- The swinging half of a folding drone arm, which carries the outer tube and the motor.
- Datum: x outward from the fold pin, y toward the pin, z up; arm axis at y 0.
- Pin: M5, vertical, at (0, 31.5), in a fork with a 14.2 mm slot whose floor is at y 23.2 inboard of the pin. It must stop at 0 and at 115 degrees. Disc springs on the pin press the fork on the lug with 1800 N, and the friction of 3.8 N m holds a folded arm.
- Fixed half: face at x 4 with a conical seat, radius 16.2 there and 15.1 at x 1. Its tongue lies on the side of y -6.1 away from the pin, outside a 16.5 radius, out to x 50, where draft has brought these to y -6.6 and 17.0.
- Sleeve over both halves: M42 x 3 from x 34 to 46, the halves' common groove crossing the top at x 34.4; its cone, from 42 mm at x 46 to 38.5 mm at x 50, presses both halves home, and beyond that its bore narrows to 38 mm at x 75.
- Outer tube: 30 mm carbon (±0.25), starting at x 8, with a 10 mm cable inside.
- Load: 118 N up at x 385. Spray chemicals outdoors.
- Yearly need: 18,000.

This half has to hand 45 N m to the fixed half and, once the sleeve is off, still swing against the hinge's 3.8 N m of friction. A cone on its inner end seats in the fixed half and leaves the flat faces 0.3 mm apart, so the cone and not the face decides the position. It is also the open stop. A heel on the lug meets the fork's floor at 115 degrees.

The tube's socket is 66 mm long, with 0.5 mm for adhesive, and a rivet hole above and below. A 27 mm opening lets the cable through.

On the tongue's side only about 1.2 mm of wall is left round the socket. The bonded tube backs it, but it is the weak spot. On the other side the thread makes the wall thick, so flutes in the bore thin it from about 6.3 to 4.9 mm as moulded. The tongue's side is moulded only 2 mm thick, so the flutes lessen sinks but don't rule them out.

Glass-filled nylon is moulded with its thread and a slide from each end. The socket is then drilled and the pin's hole reamed to 5.03 mm.

The part in CadQuery (millimetres):

```python
"""Hinge barrel."""

import math
import cadquery as cq

X = cq.Vector(1, 0, 0)
Z = cq.Vector(0, 0, 1)


def slope(degrees):
    return math.tan(math.radians(degrees))


def swung(x, y, degrees):
    c, s = math.cos(math.radians(degrees)), math.sin(math.radians(degrees))
    return x * c - y * s, x * s + y * c


def hole(at, along, d, depth, **more):
    """A hole that is drilled in a jig, reamed where it has ream, and tapped where it has tap and tap_depth."""
    return dict(at=at, along=along, d=d, depth=depth, **more)


DRAFT = 1
OUTER_D = 30
OUTER_X = 8
BOND_PLAY = 0.5  # epoxy fills it in the hinge's sockets, and takes up the tubes' +-0.25
PIN_Y = 31.5
PIN_HOLE = 5.03
PIN_CORE = 4.4
LUG_R = 8
LUG_HALF = 7
FORK_FLOOR = 23.2
FOLD = 115
ROOT_R = 23
FACE_X = 4
SPLIT_Y = -6
SPIGOT_R, SPIGOT_L, SPIGOT_TAPER, FACE_GAP = 16.2, 3, 20, 0.3  # the barrel seats on this cone, with the faces apart
SEAT_X = FACE_X - SPIGOT_L
ARM_RIVET = 18
ARM_FLAT = 18
RIVET_HOLE = 4.1
BARREL_R, BARREL_END, LEAD_WAY_D = 16.4, 74, 27
LOCK_D = 42
LOCK_PITCH = 3
LOCK_DEPTH = 1.5
LOCK_FLOOR = 0.7
LOCK_LEAD_IN = 0.4  # from the sleeve's rim to the middle of the first groove on top
LOCK_START, LOCK_END, CONE_END, CONE_R = 34, 46, 50, 19.25
BARREL_HOLES = [
    hole((BARREL_END, 0, 0), -X, OUTER_D + BOND_PLAY, BARREL_END - OUTER_X),
    hole((0, PIN_Y, LUG_HALF), -Z, 4.8, 2 * LUG_HALF + 2, ream=PIN_HOLE),
]


def turned(profile, at=(0, 0, 0), along=Z):
    """Revolves (radius, height) corners about an axis."""
    frame = cq.Plane(at, normal=along)
    section = cq.Workplane(cq.Plane(at, frame.xDir, frame.yDir * -1))
    return section.polyline(profile).close().revolve(360, (0, 0, 0), (0, 1, 0))


def peg(d, start, end, at=(0, 0, 0), along=Z, draft=0):
    """A round of diameter d at start, which narrows toward end by the draft."""
    return turned([(0, start), (d / 2, start), (d / 2 - abs(end - start) * slope(draft), end), (0, end)], at, along)


def inset(corners, by):
    """An anticlockwise outline, moved inward."""
    moved = []
    for a, b, c in zip(corners[-1:] + corners[:-1], corners, corners[1:] + corners[:1]):
        n, m = (Z.cross(cq.Vector(*q) - cq.Vector(*p)).normalized() for p, q in ((a, b), (b, c)))
        moved.append((cq.Vector(*b) + (n + m) * (by / (1 + n.dot(m)))).toTuple()[:2])
    return moved


def outline(corners, height, radius=0, plane="XY"):
    frame = cq.Plane.named(plane)
    wire = cq.Wire.makePolygon([frame.toWorldCoords((x, y, height)) for x, y in corners], close=True)
    return wire.fillet2D(radius, wire.Vertices()) if radius else wire


def box(x0, x1, y0, y1):
    return [(x0, y0), (x1, y0), (x1, y1), (x0, y1)]


def stack(corners, levels, radius=0, plane="XY"):
    """Lofts an outline through (height, inset) levels."""
    wires = [outline(inset(corners, by), z, radius, plane) for z, by in levels]
    return cq.Workplane(obj=cq.Solid.makeLoft(wires, True))


def pad(corners, start, end, radius=0, draft=0, plane="XY"):
    """Extrudes an outline from start to end, narrowing by the draft."""
    return stack(corners, [(start, 0), (end, abs(end - start) * slope(draft))], radius, plane)


def parted(corners, half):
    """Extrudes an outline to both sides of the parting, with draft."""
    return stack(corners, [(-half, half * slope(DRAFT)), (0, 0), (half, half * slope(DRAFT))])


def drill(body, holes):
    for h in holes:
        r, depth = h.get("ream", h["d"]) / 2, h["depth"]
        mouth = [(h["tap"] / 2, -0.5), (h["tap"] / 2, h["tap_depth"]), (r, h["tap_depth"])] if "tap" in h else [(r, -0.5)]
        body = body.cut(turned([(0, -0.5), *mouth, (r, depth), (0, depth + r / slope(59))], h["at"], h["along"]))
    return body


def socket_core(h, way, beyond):
    """The drafted core, with its lead-in, of a socket that is drilled to size; a passage of diameter way goes on beyond it."""
    r, depth = h["d"] / 2, h["depth"]
    floor = r - 0.15 - depth * slope(0.6)
    cone = depth + (floor - way / 2) / slope(59)
    passage = [(way / 2 - beyond * slope(DRAFT), depth + beyond), (0, depth + beyond)]
    return turned([(0, 0), (r + 0.6, 0), (r - 0.15, 0.75), (floor, depth), (way / 2, cone), *passage], h["at"], h["along"])


def lock_groove(floor, mouth, first, last):
    """A groove of the lock thread about z, from the radius of its floor to that of its mouth, between two angles."""
    path = cq.Wire.makeHelix(LOCK_PITCH, LOCK_PITCH * (last - first) / 360, LOCK_D / 2)
    narrow, wide = LOCK_FLOOR / 2, LOCK_FLOOR / 2 + abs(mouth - floor) * slope(30)
    return (
        cq.Workplane("XZ")
        .polyline([(mouth, -wide), (mouth, wide), (floor, narrow), (floor, -narrow)])
        .close()
        .sweep(path, isFrenet=True)
        .rotate((0, 0, 0), (0, 0, 1), first)
        .translate((0, 0, LOCK_LEAD_IN + LOCK_PITCH * first / 360))
    )


def hinge_thread(bare_turns, first, last):
    """A hinge half's share of the moulded thread, between two angles from the top. One helix serves both halves."""
    groove = (
        lock_groove(LOCK_D / 2 - LOCK_DEPTH, LOCK_D / 2 + 0.2, first, last)
        .rotate((0, 0, 0), (0, 0, 1), 180)
        .rotate((0, 0, 0), (0, 1, 0), 90)
    )
    starts = [(x, 0) for x in range(LOCK_START - bare_turns * LOCK_PITCH, LOCK_END + 1, LOCK_PITCH)]
    return cq.Workplane("XY").pushPoints(starts).eachpoint(groove.val())


def barrel_room(play):
    """What the moving half takes of the stepped split."""
    end = BARREL_END + 20
    above = (
        cq.Workplane("XY")
        .polyline([(FACE_X, SPLIT_Y - play), (end, SPLIT_Y - play - 1), (end, ROOT_R), (FACE_X, ROOT_R)])
        .close()
        .extrude(25, both=True)
    )
    return peg(2 * (BARREL_R + play), FACE_X, end, along=X, draft=-0.6).union(above)


def spigot_r(x):
    return SPIGOT_R + (x - FACE_X) * slope(SPIGOT_TAPER)


def spigot(start, end):
    """The cone that centres the barrel in the root. The sleeve, closing the split, swings it home."""
    return turned([(0, start), (spigot_r(start), start), (spigot_r(end), end), (0, end)], along=X)


def barrel_core():
    """The outer tube's socket, fluted where the thread thickens its wall"""
    core = socket_core(BARREL_HOLES[0], LEAD_WAY_D, OUTER_X + 1)
    flute = pad(box(12, 16.5, -1.7, 1.7), BARREL_END + 1, OUTER_X + 1, 0.5, 0.6, "YZ")
    for angle in range(-90, 91, 20):
        core = core.union(flute.rotate((0, 0, 0), (1, 0, 0), angle))
    return core


def make_hinge_barrel(blank=False):
    face = FACE_X + FACE_GAP
    heel = [swung(x, y, -FOLD) for x, y in ((-1, 6), (-8.5, -1), (-8.5, FORK_FLOOR - PIN_Y), (0, -7.5))]  # meets the fork's floor when folded
    barrel = (
        turned([(0, face), (CONE_R, face), (CONE_R, 15.2), (LOCK_D / 2, 17.5), (LOCK_D / 2, LOCK_END), (CONE_R, CONE_END),
                (18.85, CONE_END + 0.5), (18.85, BARREL_END - 1), (18, BARREL_END), (0, BARREL_END)], along=X)
        .intersect(barrel_room(0))
        .union(spigot(SEAT_X, face))
        .union(parted([(face + 0.2, 14), (15, 14), (15, 21), (5, PIN_Y + 5), (0, PIN_Y), (face + 0.2, PIN_Y - 4)], LUG_HALF))
        .union(parted([(x, y + PIN_Y) for x, y in heel], LUG_HALF))
    )
    for side in (-1, 1):
        barrel = (
            barrel.union(peg(2 * LUG_R, 0, side * LUG_HALF, (0, PIN_Y, 0), draft=DRAFT))
            .cut(peg(9.6, side * ARM_FLAT, side * 22, (ARM_RIVET, 0, 0), draft=-12))
            .cut(pad([(6.5, 19), (12.8, 19), (12.8, 20.5), (7.9, 28.3), (6.5, 28.3)], side * 12, side * 1.5, 0.5, DRAFT))
            .cut(peg(2, side * LUG_HALF, side * 1.5, (-1.6, PIN_Y + 7, 0), draft=DRAFT))
        )
    barrel = barrel.cut(barrel_core())
    for at, d in (((0, PIN_Y), PIN_CORE), ((ARM_RIVET, 0), RIVET_HOLE)):
        barrel = barrel.cut(cq.Workplane("XY").center(*at).circle(d / 2).extrude(50, both=True))
    if not blank:
        barrel = drill(barrel, BARREL_HOLES)
    return barrel.cut(hinge_thread(5, 156, 384))


result = make_hinge_barrel()
```
